Backbone shell of a 92 g folding quadcopter that may drop 1 m. Datum: centre line, midway between the rotors, on the floor; y aft, z up, mm.

- Top shell: seam z 26; screws from below at (±13.2, -31.8), (±5, 28.2).
- Front arms: pivots (±14.6, -23.3), bore 4.4, roots 7.4 wide, z 23.5 to 28.6. They open 25° ahead of square and fold 105° aft. Each retaining disc has two screws, 6.9 inboard and ±3.4 along y, its ears seated at z 27.6. A detent 3 wide pushes inboard with 12.7 N.
- Rear arms: pivots (±14.6, 23.3), tops z 8.6, bearing up on this shell in a hard landing.
- Battery: 22 wide, z 13.4 to 23.4, entering at the tail, y 34, onto a plug 8 wide and 2.9 deep, its face at y -9, with 1.2 rebates in its two rear corners. The plug hangs from the main board to z 16.
- Main board: underside z 26.9; screws (0, -0.5), (0, 23.5).
- Belly cover: joint z 12.3; screws (±6.1, -11), (±7.5, 14), through its floor, whose inside is at z 3.5.
- Camera bracket: z 22.4; screws (±6.3, -33); 1.2 pins (±2.5, -31).
- Nose lamp board: 26 x 4.6, upright at y -37.6.
- Nose panel: in a window in the front wall, out to x ±14.9 and from z 23.6 up.
- Cables: the camera's ribbon, 6.6 wide at its end, comes up through the nose's floor at y -36. It and the wires from below pass the bay's floor within x ±4, y -16.7 to -13.4.

30,000 a year. The tool opens vertically only.

The shell has to guide a battery, carry two arms and hold most of the other pieces, so I mould it in ABS with walls of about 1 mm.

The battery bay is the hard part. A core drawn from the tail isn't allowed, so the tool reaches the roof from below, through openings in the floor. Roof and floor therefore lie side by side: the pack runs on floor strips at its edges, under a central roof at z 23.6, 0.2 mm above it. Two ties join the roof to the side walls. Lead-ins at the mouth guide the pack.

Each arm turns on a hollow 4.2 mm post, 0.1 mm clear a side. A 3.2 mm trough beside it guides the detent, and its end wall takes the spring. The ends of the arm's opening are its stops.

A keyed channel grips the plug, so that pushing and pulling the battery don't load the board's solder. Drafted posts carry the main board, and ribs hold the lamp board upright.

CAD program (FreeCAD, mm):

```python
"""Lower shell."""

import math
import FreeCAD as App
import Part
from FreeCAD import Vector

TRACK, WHEELBASE = 118, 88  # between the rotor axes
DROP = 20  # the rear arms lie so much lower, and fold under the front ones
ARM_LENGTH, ARM_SWEEP = 49, 25
FOLD = 105
ARM_Z = 22  # underside of a front arm
PIVOT_X = TRACK / 2 - ARM_LENGTH * math.cos(math.radians(ARM_SWEEP))
PIVOT_Y = WHEELBASE / 2 - ARM_LENGTH * math.sin(math.radians(ARM_SWEEP))
TILT_Y = -36
WALL, DRAFT, PLAY = 1, 1, 0.1  # play is a side
PILOT = 1.1
CLEAR = 1.5
BOSS = 3
HEAD = 2.6
BELLY_Z, BAY_Z, CHIN_Z, SPLIT_Z = 2.4, 12.3, 22.4, 26  # undersides of belly, bay and nose, and the seam of the shells
FLOOR = 1.1
SPINE_X, TAIL_Y = 12.5, 34
SHOULDER = [(7.3, -43.6, 28.4, 0.6, 0.3), (16, -38.9, 27, 0.45, 0.9), (18.7, -29.6, 28.9, 0.75, 1), (20.5, -19.5, 30.7, 1.1, 1), (18.9, -12.2, 31, 1, 1), (11, -8.9, 31, 0.5, 0.5)]
NOSE_WINDOW = [(6.5, 24.4), (7.8, 23.6), (13.5, 24.4), (14.9, SPLIT_Z), (13.6, 28.1), (7.3, 28.4)]  # x, z
NOSE_BOARD_Y = -37.6
BAY_TOP = [(9.5, -18.2), (SPINE_X, -9.4), (SPINE_X, TAIL_Y)]  # the bay's outline at the seam
BAY_FOOT = [(9.3, -18), (12.65, -8.2), (12.65, TAIL_Y + 0.15)]
BAY_X, BAY_ROOF = 11.15, 23.6
BRIDGES = [(-3.5, 2.5), (31.5, TAIL_Y + 3)]  # the roof's ties from wall to wall, from y to y
ROOF_RAIL, ROOF_DECK = 4.6, (8.2, 20.5)  # half the width of its middle rail; half width and front edge of its deck
LEAD_IN = (1.2, 0.5)  # long and deep, at the bay's mouth and on the pack's nose
HIP_R, ARCH = 6, 0.15  # round the rear pivots, and the room over an arm, which bears there in a hard landing
SHELL_SCREWS = [(13.2, -31.8, CHIN_Z), (5, 28.2, BAY_ROOF)]  # x, y, z of the head
BELLY_SCREWS = [(6.1, -11), (7.5, 14)]
SHAFT = (4, -17, -13.4)  # the cable shaft: half width, from y to y
PCB = 0.8
MAIN_Z = 26.9
MAIN_SCREWS = [(0, -0.5), (0, 23.5)]
MAIN_RIB_X, MAIN_RIBS = (2.8, 4.4), (10, 23.5)  # from x to x, and y, of the ribs under it
NOSE_BOARD = (26, 4.6)
PLUG = (8, 2.9)
PLUG_Y = -9
PLUG_Z = 18.3
PLUG_REBATE = 1.2  # in its two rear corners, for the shell's lips
ARM_HALF = 3.7
ROOT_LOW, ROOT_TOP = 1.5, 6.6  # the root stands on the shell's floor
RAMP = (6.3, 8.2)  # where the underside steps up to the root
ROOT_BORE = 4.4
DISC_T, DISC_EARS = 1.1, [(-6.9, -3.4), (-6.9, 3.4)]
DETENT_R = 1.5
DETENT_END = 9.35
DETENT_FLOOR = ROOT_LOW - ROOT_TOP - PLAY
BRACKET_SCREWS = (6.3, 3)
BRACKET_PINS, DOWEL = (2.5, 5), 1.2
RIBBON_TAIL = 6.6  # the 5.6 ribbon widens to this for its Hirose FH26 socket of 21 ways
RIBBON_SLOT = RIBBON_TAIL / 2 + 0.4  # half the width of the slots that it is threaded through

ORIGIN, X_DIR, Y_DIR, Z_DIR = Vector(0, 0, 0), Vector(1, 0, 0), Vector(0, 1, 0), Vector(0, 0, 1)


def lean(height, angle=DRAFT):
    return abs(height) * math.tan(math.radians(angle))


def polar(r, angle):
    return r * math.cos(math.radians(angle)), r * math.sin(math.radians(angle))


def mirrored(half):
    """A closed outline, anticlockwise, from its right half."""
    return [*half, *[(-u, v) for u, v in reversed(half)]]


def box_outline(x0, x1, y0, y1):
    return [(x0, y0), (x1, y0), (x1, y1), (x0, y1)]


def inset(points, by):
    """An anticlockwise outline moved inward, by one distance or by one for each corner."""
    moved = []
    for k, p in enumerate(points):
        before, here, after = Vector(*points[k - 1]), Vector(*p), Vector(*points[(k + 1) % len(points)])
        a, b = (here - before).normalize(), (after - here).normalize()
        step = (by[k] if isinstance(by, list) else by) / (1 + a.dot(b))
        moved.append((p[0] - (a.y + b.y) * step, p[1] + (a.x + b.x) * step))
    return moved


def polygon(points):
    """A closed wire through 3D points."""
    return Part.makePolygon([Vector(*p) for p in [*points, points[0]]])


def level(points, z):
    return polygon([(x, y, z) for x, y in points])


def stack(*wires):
    return Part.makeLoft(list(wires), True, True)


def tapered(points, z0, z1, angle=DRAFT):
    """A prism with that outline at z0, which narrows toward z1."""
    return stack(level(points, z0), level(inset(points, lean(z1 - z0, angle)), z1))


def along_x(profile, x0, x1):
    return Part.Face(polygon([(x0, y, z) for y, z in profile])).extrude(Vector(x1 - x0, 0, 0))


def along_y(profile, y0, y1):
    return Part.Face(polygon([(x, y0, z) for x, z in profile])).extrude(Vector(0, y1 - y0, 0))


def brick(x0, x1, y0, y1, z0, z1):
    return Part.makeBox(abs(x1 - x0), abs(y1 - y0), abs(z1 - z0), Vector(min(x0, x1), min(y0, y1), min(z0, z1)))


def turned(profile, x, y, z):
    """A profile of (radius, height), revolved about the upright axis through that point."""
    return Part.Face(polygon([(x + r, y, z + h) for r, h in profile])).revolve(Vector(x, y, z), Z_DIR, 360)


def post(x, y, root, tip, d=BOSS, angle=0.6):
    """A drafted boss or core pin, d across at its tip."""
    return Part.makeCone(d / 2 + lean(tip - root, angle), d / 2, abs(tip - root), Vector(x, y, root), Vector(0, 0, tip - root))


def bore(x, y, z0, z1, d=PILOT):
    return Part.makeCylinder(d / 2, abs(z1 - z0), Vector(x, y, min(z0, z1)))


def countersunk(x, y, z, through):
    """The hole for a countersunk screw that goes in from below."""
    return turned([(0, -0.2), (HEAD / 2, -0.2), (HEAD / 2, 0.1), (CLEAR / 2, 0.1 + (HEAD - CLEAR) / 2), (CLEAR / 2, through), (0, through)], x, y, z)


def pair(shape):
    return [shape, shape.mirror(ORIGIN, X_DIR)]


def pin(x, y, z, d, high, lead=0.3):
    """A locating pin with a lead-in, rooted a little below z."""
    r = d / 2
    return turned([(0, -0.3), (r, -0.3), (r, high - lead), (r - lead, high), (0, high)], x, y, z)


def disc_place(sx, sy):
    return App.Placement(Vector(sx * PIVOT_X, sy * PIVOT_Y, ARM_Z - DROP * (sy > 0) + ROOT_TOP + PLAY), App.Rotation(Z_DIR, 90 - 90 * sx))


def shoulder_outline(wall=0.0):
    return inset(mirrored([s[:2] for s in SHOULDER]), wall)


def shoulder_column(k):
    return [s[k] for s in SHOULDER + SHOULDER[::-1]]


def swing(sy, z0, z1, less=0.0):
    """What a right arm sweeps as it folds, in plan, drafted from z0 to z1. Its two ends are the stops."""
    half, far = ARM_HALF + 0.06 - less, 30
    folded = [App.Rotation(Z_DIR, FOLD).multVec(Vector(x, half, 0)) for x in (far, 0)]
    outline = [(0, -half), (far, -half), polar(far * 1.3, FOLD / 2), *[(p.x, p.y) for p in folded]]
    shape = tapered(outline, z0, z1, 0.6)
    if sy > 0:
        shape = shape.mirror(ORIGIN, Y_DIR)
    return shape.rotated(ORIGIN, Z_DIR, sy * ARM_SWEEP).translated(Vector(PIVOT_X, sy * PIVOT_Y, 0))


def arm_slot(sy, top):
    """The opening for a right arm in the piece below it, open upward."""
    floor = ARM_Z - DROP * (sy > 0) + ROOT_LOW
    return swing(sy, top, floor - 2.2, less=-0.05 * (sy > 0)).cut(bore(PIVOT_X, sy * PIVOT_Y, floor - 3, floor, 2 * RAMP[0] - 0.3))


def nose_window():
    return along_y(mirrored(NOSE_WINDOW), -50, -37.4)


def pivot_seats(sy):
    """Posts that the arms' roots turn on, troughs for the detents and bosses for the pivot discs, and the pilots in these."""
    posts, pilots = [], []
    floor, mouth, gap, end = DETENT_FLOOR, ARM_HALF + 0.3, DETENT_R + PLAY, DETENT_END + FLOOR
    pivot = pin(0, 0, floor, ROOT_BORE - 2 * PLAY, 1.4).cut(bore(0, 0, floor, 0, ROOT_BORE / 2))
    side = [(-DETENT_END, gap), (-mouth, gap), (-mouth, gap + FLOOR), (-end, gap + FLOOR)]
    trough = tapered([*side, *[(x, -y) for x, y in side[::-1]]], floor - 0.3, -DISC_T, 0.6)
    for sx in (-1, 1):
        place = disc_place(sx, sy).toMatrix()
        posts += [s.transformed(place) for s in (pivot, trough, *[post(x, y, floor - 0.3, -DISC_T) for x, y in DISC_EARS])]
        pilots += [bore(x, y, -DISC_T - 3.6, 0).transformed(place) for x, y in DISC_EARS]
    return posts, pilots


def bay(wall=0.0):
    return stack(level(inset(mirrored(BAY_FOOT), 1.25 * wall), BAY_Z + wall), level(inset(mirrored(BAY_TOP), 0.95 * wall), SPLIT_Z))


def chin(wall=0.0):
    outline = shoulder_outline(wall)
    return stack(level(inset(outline, [t * (1 - 0.3 * wall) for t in shoulder_column(4)]), CHIN_Z + FLOOR * wall), level(outline, SPLIT_Z))


def bridge_span(y0, y1, z):
    """From y to y of a bridge at that height: the steel under it shuts off at 3 degrees."""
    grow = math.copysign(lean(BAY_ROOF - z, 3), BAY_ROOF - z)
    return y0 - grow, y1 + grow


def under_bridge(y0, y1):
    low = BAY_Z - 1
    return stack(level(box_outline(-BAY_X - 0.13, BAY_X + 0.13, *bridge_span(y0, y1, low)), low), level(box_outline(-BAY_X, BAY_X, y0, y1), BAY_ROOF))


def roof_plate():
    """The outline of the rail and the deck that run from tie to tie."""
    (half, y), front, back = ROOF_DECK, BRIDGES[0][1] - 1, BRIDGES[1][0] + 1
    return mirrored([(ROOF_RAIL, front), (ROOF_RAIL, y), (half, y), (half, back)])


def under_roof():
    """The steel that rises through the bay's floor, with the lead-in of the mouth's upper edge."""
    (long, deep), x = LEAD_IN, BAY_X - 0.2
    mouth = along_x([(TAIL_Y - long, BAY_ROOF - 1), (TAIL_Y + long, BAY_ROOF - 1), (TAIL_Y + long, BAY_ROOF + 2 * deep), (TAIL_Y - long, BAY_ROOF)], -x, x)
    return [*[under_bridge(*span) for span in BRIDGES], tapered(roof_plate(), BAY_ROOF, BAY_Z - 1, -3), mouth]


def rail_ramps():
    """The lead-in on the ends of the floor's rails."""
    (long, deep), floor = LEAD_IN, BAY_Z + WALL
    end = bridge_span(*BRIDGES[1], floor)[0]
    return pair(along_x([(end - 2 * long, floor + deep), (end + 0.2, floor - deep - 0.2 * deep / long), (end + 0.2, floor + deep)], ROOF_DECK[0], BAY_X + PLAY))


def plug_side():
    """The right side of the battery plug in plan, from its front corner to its face."""
    x = PLUG[0] / 2
    return [(x, PLUG_Y - PLUG[1]), (x, PLUG_Y - PLUG_REBATE), (x - PLUG_REBATE, PLUG_Y - PLUG_REBATE), (x - PLUG_REBATE, PLUG_Y)]


def hips(r, z0, z1):
    """The rounded housings of the rear pivots, as one bar across the body."""
    (low, r_low), (high, r_high) = sorted([(z0, r), (z1, r - lean(z1 - z0))])
    middle = stack(*[level(box_outline(-PIVOT_X, PIVOT_X, PIVOT_Y - half, PIVOT_Y + half), z) for z, half in ((low, r_low), (high, r_high))])
    ends = []
    for sx in (-1, 1):
        centre = Vector(sx * PIVOT_X, PIVOT_Y, low)
        ends.append(Part.makeCone(r_low, r_high, high - low, centre, Z_DIR, 180).rotated(centre, Z_DIR, -90 * sx))
    return middle.fuse(ends).removeSplitter()


floor, roof = CHIN_Z + FLOOR, BAY_ROOF + FLOOR
posts, pilots = pivot_seats(-1)
skirt_z = ARM_Z - DROP + ROOT_TOP + ARCH

shell = bay().fuse([chin(), hips(HIP_R, BAY_Z, BAY_Z + WALL)])
shell = shell.cut([bay(WALL), chin(WALL)])
skirts = hips(HIP_R, BAY_Z, skirt_z).cut(hips(HIP_R - WALL, skirt_z, BAY_Z + 0.1))
skirt = skirts.common(swing(1, BAY_Z + 1, skirt_z - 1, less=0.3)).common(brick(PIVOT_X - 1, 30, 0, 40, 0, 20))
shell = shell.fuse(pair(skirt.Solids[0]))
for y0, y1 in BRIDGES:
    (a, b), (c, d) = bridge_span(y0, y1, BAY_Z), bridge_span(y0, y1, roof)
    shell = shell.fuse(along_x([(a, BAY_Z), (b, BAY_Z), (d, roof), (c, roof)], -12, 12).common(bay()))
shell = shell.fuse(tapered(roof_plate(), BAY_ROOF, roof, 3))
shell = shell.cut([*under_roof(), *rail_ramps()])
shell = shell.cut([nose_window(), *pair(arm_slot(-1, SPLIT_Z + 1))])
shell = shell.cut(stack(*[polygon([(x, y, z) for x, z in mirrored([(7.3, CHIN_Z - 0.1), (6.4, top)])]) for y, top in ((-44, 23.5), (-41.5, CHIN_Z - 0.05))]))
shell = shell.fuse(posts)
for x, y, z in SHELL_SCREWS:  # sockets that locate the top shell
    shell = shell.fuse(pair(bore(x, y, z + 0.5, z + FLOOR + 0.8, BOSS + 2)))
    shell = shell.cut([*pair(countersunk(x, y, z, 3)), *pair(bore(x, y, z + FLOOR, z + 3, BOSS + 0.2))])
for x, y in MAIN_SCREWS:
    shell = shell.fuse(post(x, y, roof - 0.3, MAIN_Z))
    pilots.append(bore(x, y, BAY_ROOF - 1, MAIN_Z + 1))
for y in MAIN_RIBS:
    shell = shell.fuse(pair(tapered(box_outline(*MAIN_RIB_X, y - 0.5, y + 0.5), roof - 0.3, MAIN_Z)))
for x, y in BELLY_SCREWS:
    shell = shell.fuse(pair(post(x, y, BAY_Z + 0.3, BELLY_Z + FLOOR)))
    pilots += pair(post(x, y, BELLY_Z + 1, BELLY_Z + 5.6, PILOT - 0.05))
x, y = BRACKET_SCREWS[0], TILT_Y + BRACKET_SCREWS[1]
shell = shell.fuse(pair(post(x, y, floor - 0.3, CHIN_Z + 3.2)))
pilots += [*pair(bore(x, y, CHIN_Z - 1, CHIN_Z + 4)), *pair(bore(BRACKET_PINS[0], TILT_Y + BRACKET_PINS[1], CHIN_Z - 1, floor + 1, DOWEL + PLAY))]
# ribs before, behind and beside the nose lamp board; a keyed channel that takes both push and pull on the battery plug; vents at the tail
front, back, end = NOSE_BOARD_Y - PLAY, NOSE_BOARD_Y + PCB + PLAY, NOSE_BOARD[0] / 2 + PLAY
shell = shell.fuse(pair(tapered(box_outline(4, 5, SHOULDER[0][1] + 2.35, front), floor - 0.3, floor + 2.6)))
shell = shell.fuse(pair(tapered([(end - 2, back), (end, back), (end, front + 0.2), (end + 1, front + 0.2), (end + 1, back + 1), (end - 2, back + 1)], floor - 0.3, floor + 2.3)))
x, y = plug_side()[0]
shell = shell.fuse(tapered(mirrored([(x + 1.3, y - 1.3), (x + 1.3, PLUG_Y), *plug_side()[::-1]]), BAY_Z + 0.5, PLUG_Z + 1.7, 0.6))
shell = shell.cut(pair(brick(1, 8, TAIL_Y - 1.5, TAIL_Y + 1, roof, SPLIT_Z + 1)))
shell = shell.cut([brick(-SHAFT[0], SHAFT[0], SHAFT[1] + 0.3, SHAFT[2], BAY_Z - 1, BAY_Z + 2), brick(-RIBBON_SLOT, RIBBON_SLOT, TILT_Y - 0.6, TILT_Y + 0.8, CHIN_Z - 1, floor + 1), *pilots])

result = shell.removeSplitter()
Part.show(result)
```
